- Front shell of the small tilting camera under a toy quadcopter. Datum: the tilt axis at the camera's middle, with the camera level.
- Rear shell: meets this one 4 mm forward of the axis. Its rim is 37 mm wide, from 10 mm above to 36 mm below, corners 4.5 mm, wall 1.2 mm. Its two screws, 2 mm thread-forming, come forward 12.4 mm either side, 12 mm below, and reach 5.4 mm past the seam.
- Camera board: 20 mm wide, 8 mm above to 34 mm below, front face 5.3 mm forward. Screws of the same kind come from behind, 7 mm either side, 15 mm below, and reach 4 mm past that face.
- Lens: axis 2.3 mm below; head 12 mm across, 20.8 to 26.8 mm forward; nose 6.2 mm across, to 27.8 mm.
- A stop above touches the shell's top, 10 mm above the axis, when level.
- Outdoor use, light knocks, grass.
- 20,000 a year.

The lens stands far ahead of a shallow board, so the shell is a flat case, 7 mm deep, with a round barrel in front. Moulded in ABS along the lens's axis, it needs no slides. Walls are 1.2 mm, but thin to 0.8 mm in the groove round the opening, and double to 2.5 mm at the feet of the lips, where sink marks may show outside.

The barrel is 21 mm across and ends 30 mm forward, so its rim stands 2.2 mm ahead of the lens and takes the knocks. The front is dished towards a 7.2 mm opening, which leaves 0.5 mm round the lens's nose.

Four bosses rise from the front wall. Two end at the seam and take the rear shell's screws; two stop 1.3 mm short of it and carry the board. The lens is thus located from the same piece as its opening.

Short lips along the rim, 1.5 mm high, sit inside the rear shell and keep the seam flush. Their play is drawn as 0.12 mm, of which the draft of both pieces leaves 0.08 mm a side. The top is flat where it meets the stop.

The part in FreeCAD (millimetres):

```python
"""Camera front."""

import math
import FreeCAD as App
import Part
from FreeCAD import Vector

CORNER, ROOT = 0.65, 0.4  # radii inside the mouldings: between walls, and at the roots of ribs and bosses
LIP, LIP_THICK, LIP_PLAY = 1.5, 1.2, 0.12  # the lips that locate one shell in the next
DRAFT = math.tan(math.radians(0.8))
PILOT = 1.6
BOSS = 4.2
CASE_FRONT = -11
CASE_SEAM = -4
CASE_HALF = 18.5
CASE_TOP = 10
CASE_BOTTOM = -36
CASE_WALL = 1.2
BARREL, BARREL_Z, BARREL_END, LENS_HOLE = 21, -2.3, -30, 7
CASE_SCREWS, MODULE_SCREWS = [(-12.4, -12), (12.4, -12)], [(-7, -15), (7, -15)]
MODULE_FACE = -5.3


def oblong(x0, x1, y0, y1, z):
    return [Vector(x0, y0, z), Vector(x1, y0, z), Vector(x1, y1, z), Vector(x0, y1, z)]


def rounded(points, radii):
    """A closed wire through the points; radii: {index: radius} of the corners that are rounded."""
    ends, arcs = [], []
    for i, here in enumerate(points):
        if i not in radii:
            ends.append((here, here))
            arcs.append(None)
            continue
        a = (points[i - 1] - here).normalize()
        b = (points[(i + 1) % len(points)] - here).normalize()
        half = a.getAngle(b) / 2
        setback = radii[i] / math.tan(half)
        middle = here + (a + b).normalize() * (radii[i] / math.sin(half) - radii[i])
        ends.append((here + a * setback, here + b * setback))
        arcs.append(Part.Arc(ends[i][0], middle, ends[i][1]).toShape())
    edges = []
    for i, arc in enumerate(arcs):
        edges.append(Part.LineSegment(ends[i - 1][1], ends[i][0]).toShape())
        if arc:
            edges.append(arc)
    return Part.Wire(edges)


def rib(x0, x1, y0, y1, root, tip):
    """A drafted prism that has the outline at its tip."""
    out = DRAFT * abs(tip - root)
    levels = [oblong(x0 - out, x1 + out, y0 - out, y1 + out, root), oblong(x0, x1, y0, y1, tip)]
    return Part.makeLoft([Part.makePolygon(points + points[:1]) for points in levels], True, True)


def pin(at, z0, z1, d):
    return Part.makeCylinder(d / 2, z1 - z0, Vector(*at, z0))


def post(at, root, tip, d):
    """A drafted round that is d across at its tip."""
    length = tip - root
    return Part.makeCone(d / 2 + DRAFT * length, d / 2, length, Vector(*at, root))


def turned(profile, at, corners):
    """A solid of revolution about z from (radius, z) points; corners: {index: radius} of those that are rounded."""
    face = Part.Face(rounded([Vector(r, 0, z) for r, z in profile], corners))
    return face.revolve(Vector(0, 0, 0), Vector(0, 0, 1), 360).translated(Vector(*at, 0))


def rounded_taper(*levels):
    """A solid through (z, x0, x1, y0, y1, corner radius) levels."""
    wires = []
    for z, x0, x1, y0, y1, radius in levels:
        wires.append(rounded(oblong(x0, x1, y0, y1, z), dict.fromkeys(range(4), radius)))
    return Part.makeLoft(wires, True, True)


def footed(feature, floor, radius=ROOT):
    """A rib or boss with its root blended into a patch of the floor that it starts from."""
    box = feature.BoundBox
    patch = Part.makeBox(box.XLength + 2, box.YLength + 2, 0.3, Vector(box.XMin - 1, box.YMin - 1, floor - 0.3))
    body = feature.fuse(patch).removeSplitter()
    box.enlarge(0.5)
    root = [e for e in body.Edges
            if abs(e.BoundBox.ZMin - floor) < 0.01 and abs(e.BoundBox.ZMax - floor) < 0.01
            and box.isInside(e.CenterOfMass)]
    return body.makeFillet(radius, root)


def lip(start, end, floor, seam):
    """The foot that ties a lip to its shell's wall and floor, and the lip on the rim; the shell's inside is to its left."""
    start, end = Vector(*start, 0), Vector(*end, 0)
    way = end - start
    length, out = way.Length, DRAFT * LIP
    foot = rib(-out, length + out, LIP_THICK - 3 - out, LIP_THICK + out, floor, seam)
    blade = rib(0, length, 0, LIP_THICK, seam, seam + LIP)
    for part in (foot, blade):
        part.rotate(Vector(0, 0, 0), Vector(0, 0, 1), math.degrees(math.atan2(way.y, way.x)))
        part.translate(start)
    return foot, blade


def case_level(z, inset):
    lean = DRAFT * abs(z - CASE_SEAM) + inset
    return (z, lean - CASE_HALF, CASE_HALF - lean, CASE_BOTTOM + lean, CASE_TOP - lean, 4.5 - lean)


def camera_front_skin(inset=0):
    r = BARREL / 2 - inset
    face = CASE_FRONT + inset
    if inset:
        case = rounded_taper(case_level(CASE_SEAM + 1, inset), case_level(face, inset))
        case = case.makeFillet(1.5, [e for e in case.Edges if e.CenterOfMass.z < face + 0.01])
    else:
        case = rounded_taper(case_level(CASE_SEAM, 0), case_level(CASE_FRONT + 1.5, 0), case_level(CASE_FRONT, 1.4))
    end = BARREL_END + inset
    rings = [] if inset else [(6.2, end + 0.75), (5.2, end + 0.6), (4.6, end + 0.6)]
    bezel = [(r, end), (7.2, end), *rings, (LENS_HOLE / 2, end + 1.5), (0, end + 1.5)]
    foot = [(0, face + 1), (r + 0.3 + CORNER, face + 1), (r + 0.3 + CORNER, face), (r + 0.26, face)]
    barrel = turned([*foot, *bezel], (0, BARREL_Z), {3: CORNER, 4: 2 - inset})
    return case.fuse(barrel).removeSplitter()


# Drawn with the lens axis along z, and turned to lie along x at the end
floor = CASE_FRONT + CASE_WALL
front = camera_front_skin().cut(camera_front_skin(CASE_WALL))
front = front.cut(pin((0, BARREL_Z), BARREL_END, BARREL_END + 4, LENS_HOLE + 0.2))
bosses = [*((at, CASE_SEAM) for at in CASE_SCREWS), *((at, MODULE_FACE) for at in MODULE_SCREWS)]
front = front.fuse([post(at, CASE_FRONT + 0.6, top, BOSS) for at, top in bosses]).removeSplitter()
roots = [e for e in front.Edges
         if abs(e.CenterOfMass.z - floor) < 0.01
         and any(e.CenterOfMass.distanceToPoint(Vector(*at, floor)) < BOSS / 2 for at, top in bosses)]
front = front.makeFillet(ROOT, roots)
front = front.cut([pin(at, CASE_FRONT + 1, top, PILOT) for at, top in bosses])

# Lips inside the back's rim
side, top, bottom = (size - math.copysign(CASE_WALL + LIP_PLAY, size) for size in (CASE_HALF, CASE_TOP, CASE_BOTTOM))
skin = camera_front_skin(CASE_WALL / 2)
for start, end in (((10.5, bottom), (13.7, bottom)), ((side, -31), (side, -18)), ((side, -8.5), (side, -5)), ((13.7, top), (10.5, top))):
    for run in ((start, end), ((-end[0], end[1]), (-start[0], start[1]))):
        foot, blade = lip(*run, floor, CASE_SEAM)
        front = front.fuse([footed(foot, floor).common(skin), blade]).removeSplitter()

result = front.rotated(Vector(0, 0, 0), Vector(1, 1, 1), 120)
Part.show(result)
```
